The electronics bay of a field rover is closed by a flat lid, 348 × 620 mm. Dust and rain must stay out, although the lid is taken off for service.

Dimensions are from the lid's centre, x across and y along.
- Along both long sides the lid rests over folded ledges, flat from x = 144 to 167 mm.
- At both ends it laps over shelves that begin at y = 290 mm, level with the ledges. A 0.5 mm seam separates ledge and shelf.
- Ten M4 screws: at x = ±153 with y = −270, 0 and 270, and at x = ±55 with y = ±300.
- Each screw has a round spacer, 8 mm across and 2 mm high, which sets the gap under the lid.
- The seal should stay on the lid when that is lifted.
- Three a year.

A ring cut in one piece has no joints to leak. I cut it by laser from closed-cell foam sheet, which needs no die for three a year, and stick it to the lid.

The sheet is 3 mm thick. The screws pull the lid down onto 2 mm spacers, so the foam is squeezed by a third at each of them, however hard someone tightens.

With only the ten screws, 270 mm apart on the long sides, it would hardly be squeezed midway between them, and rain could pass. Soft closed-cell foam pushes back with about 30 kPa at a third, which is 0.7 N per mm of a 23 mm strip. Under that, a 60 mm wide edge of the 2 mm aluminium lid would bow 3.4 mm, and the foam has only 1 mm to give. So I ask the designers of the lid and of the ledges for four more M4 screws, at x = ±153 and y = ±135 mm, each with its spacer, a 4.5 mm hole in the lid and a nut in the ledge. The ring has holes for them. Half the span bows a sixteenth as far, 0.2 mm.

Outside, the ring measures 334 × 618 mm. It ends with the ledges' flat, before their bends, and 1 mm inside the lid's ends. The opening is 288 × 582 mm. That leaves 23 mm strips on the ledges and 18 mm strips on the shelves. They cover the seams at the corners only on the flat. Each seam runs on round the ledge's bend, outside the foam, and its 0.5 mm gap would let rain into the bay. So these four ends are filled with neutral-cure silicone, from x = ±160 mm, under the foam, out round the bend and down to the frame's beam on which the shelf lies. It is wiped flush, and cures before the lid goes on. If a shelf is ever taken off, the silicone is cut and laid anew.

Fourteen 7.5 mm holes grip the spacers, and keep them in place while the lid is off. Holes of 8 mm wouldn't grip them, and the laser's cut widens them a little, so a spacer could drop into the bay when the lid is lifted. At least 5 mm of foam remains on each side of every hole.

CAD program (FreeCAD, mm):

```python
"""Tray gasket. A frame that lies on the flats of both ledges and on both shelves."""

import FreeCAD as App
import Part
from FreeCAD import Vector

FRAME_X = 190
BEAM_W = 20
PANEL_T = 1.5
TRAY_Y = 310
LEDGE_W = 26
TRAY_SCREW_X, TRAY_SCREW_Y, TRAY_LAP_SCREWS = 153, (-270, -135, 0, 135, 270), (110, 600)  # in the panels' ledges; pitch of the four in the shelves
GASKET_FREE, GASKET_EDGE, TRAY_SPACER = 3, 1, (8, 4.3, 2)  # closed-cell foam all round, squeezed by a third down to a spacer at each screw
SPACER_GRIP = 0.5  # the holes are so much smaller than the spacers, and keep them while the lid is off
SHELF_Y = 290
SIDES = (-1, 1)


def grid(pitch, centre=(0, 0)):
    return [(centre[0] + i * pitch[0] / 2, centre[1] + j * pitch[1] / 2) for i, j in ((-1, -1), (1, -1), (1, 1), (-1, 1))]


def rounded_plate(x, y, radius):
    plate = Part.makeBox(x, y, GASKET_FREE, Vector(-x / 2, -y / 2, 0))
    return plate.makeFillet(radius, [e for e in plate.Edges if e.BoundBox.ZLength > GASKET_FREE / 2])


TRAY_SCREWS = [(side * TRAY_SCREW_X, y) for side in SIDES for y in TRAY_SCREW_Y] + grid(TRAY_LAP_SCREWS)

inside = FRAME_X - BEAM_W
gasket = rounded_plate(2 * (inside - 2 * PANEL_T), 2 * (TRAY_Y - GASKET_EDGE), 5)  # ends before the ledges' bends, where silicone fills the seams
gasket = gasket.cut(rounded_plate(2 * (inside - LEDGE_W), 2 * (SHELF_Y + GASKET_EDGE), 5))
gasket = gasket.cut([Part.makeCylinder((TRAY_SPACER[0] - SPACER_GRIP) / 2, GASKET_FREE, Vector(x, y, 0)) for x, y in TRAY_SCREWS])

result = gasket
Part.show(result)
```
